Inside each supply plug of a cooling manifold, a moving valve member shuts off the coolant whenever no hose is coupled. Depths are from the plug's tip.

- Bore: 9.75 mm to 7.1 mm deep, then a shallow lead-in to 10.25 mm at 8.0 mm, then a 45° cone to 12.25 mm.
- Shut, the front face lies 3.2 mm deep. A hose socket's pin pushes it in by 10 mm.
- It must be tight again once the face has returned to 5 mm deep.
- Spring: 6.2 mm outside, 4.4 mm inside, 22 N when shut. Its outer end is then 9.2 mm deep and its inner end 44.3 mm deep, on a fixed guide plate 0.7 mm thick with a 2.65 mm hole.
- Travel must end at 10.5 mm, to save the spring.
- Water with glycol, 65 °C, 18 bar proof.
- 5,000 a year.

Stopping and sealing are kept apart. A 45° cone on the 10.65 mm rim stops against the bore's cone, and an O-ring in the 9.75 mm bore seals. The ring sits 1.7 mm behind the face, so it stays in the bore for the first 2.2 mm of lift. The valve is thus tight with its face 5.4 mm deep, inside the 5 mm asked.

The ring's groove leaves 1.3 mm between its floor and the bore for a 1.5 mm cord. That is a 13% squeeze, light enough for a sliding seal. The land around it has 0.1 mm of play.

Behind the head, a 4 mm stem guides the spring from inside. It steps down to a 2.5 mm tail that runs in the guide. The step comes 24.6 mm behind the spring's seat, so it meets the plate after 10.5 mm. The tail is 12.5 mm long and is still through the plate when the valve is shut.

Every feature is round, so the whole piece is turned from 316 bar.

The part in CadQuery (millimetres):

```python
"""Poppet. The origin is the spring's seat behind the head, 9.2 mm deep when shut; +Z points out to the plug's tip."""

from math import radians, tan
import cadquery as cq

EDGE = 0.3
RING_W, RING_DEPTH, LEAD_H, LEAD_ANGLE, SLIDE_PLAY = 2, 1.3, 0.25, 15, 0.1
NOSE_Z = 11.5
GUIDE_Z = -8.5
UQD06 = 14.3, 9.75, 13.2, 12.25, 25, (13.6, 0.8, 1.4, 1)  # supply plug's nose: diameter, bore, depth of the valve's face when open, chamber, length, and the latch for the hose socket; this latch is short and is to be proved on a UQD socket
LIFT, SEALED, OVERTRAVEL = 10, 2.2, 0.5
POPPET_Z, HEAD_L, HEAD_RIM, RING_SETBACK = 27.3, 5.5, 0.45, 1.7
STEM_D, TAIL_D, TAIL_L = 4, 2.5, 12.5
GUIDE_T = 0.7
SPRING_D = 6.2
STROKE = LIFT + OVERTRAVEL
SPRING_Z = GUIDE_Z + GUIDE_T
SPRING_L = POPPET_Z - SPRING_Z
STEM_L = SPRING_L - STROKE


def slope(angle):
    return tan(radians(angle))


def disc(d, z, bevel):
    return [(d, z - bevel), (d - 2 * bevel, z)]


def lead_in(d, z, bevel):
    return [(d - 2 * bevel, z), (d, z + bevel)]


def ring_groove(bore, z, depth=RING_DEPTH):
    low, high = z - RING_W / 2, z + RING_W / 2
    return [(bore - 2 * depth, low), (bore, low), (bore, high), (bore - 2 * depth, high)]


def seat(d, bore, z, side=1):
    """A point on the 45 degree cone that follows the bore's shallow lead-in."""
    return d, z + side * (LEAD_L + (d - bore) / 2 - LEAD_H)


def poppet_face(size):
    _, _, stroke, _, length, _ = size
    return NOSE_Z + length - stroke + LIFT - POPPET_Z


def poppet_shank(size):
    """A plain shank behind the head, for a plug with a longer nose; this poppet has none."""
    extra = size[4] - UQD06[4]
    return [(SPRING_D, extra)] if extra else []


def poppet_head(size):
    mouth, face = size[1], poppet_face(size)
    rim, land = mouth + 2 * HEAD_RIM, mouth - SLIDE_PLAY
    return [(rim, face - HEAD_L), *[seat(d, mouth, face - RING_SETBACK - SEALED, -1) for d in (rim, land)], *disc(land, face, EDGE)]


LEAD_L = LEAD_H / slope(LEAD_ANGLE)
POPPET_STEM = [*lead_in(TAIL_D, -STEM_L - TAIL_L, EDGE), (TAIL_D, -STEM_L), *lead_in(STEM_D, -STEM_L, LEAD_H), (STEM_D, 0), (SPRING_D, 0)]


def section(*outline):
    """Half section of a turned piece."""
    return cq.Workplane("XZ").polyline([(d / 2, z) for d, z in outline]).close()


size = UQD06

face = poppet_face(size)
poppet = section(
    (0, -STEM_L - TAIL_L), *POPPET_STEM, *poppet_shank(size), *poppet_head(size), (0, face)
).revolve(360, (0, 0, 0), (0, 1, 0))
groove = section(*ring_groove(size[1], face - RING_SETBACK)).revolve(360, (0, 0, 0), (0, 1, 0))

result = poppet.cut(groove)
```
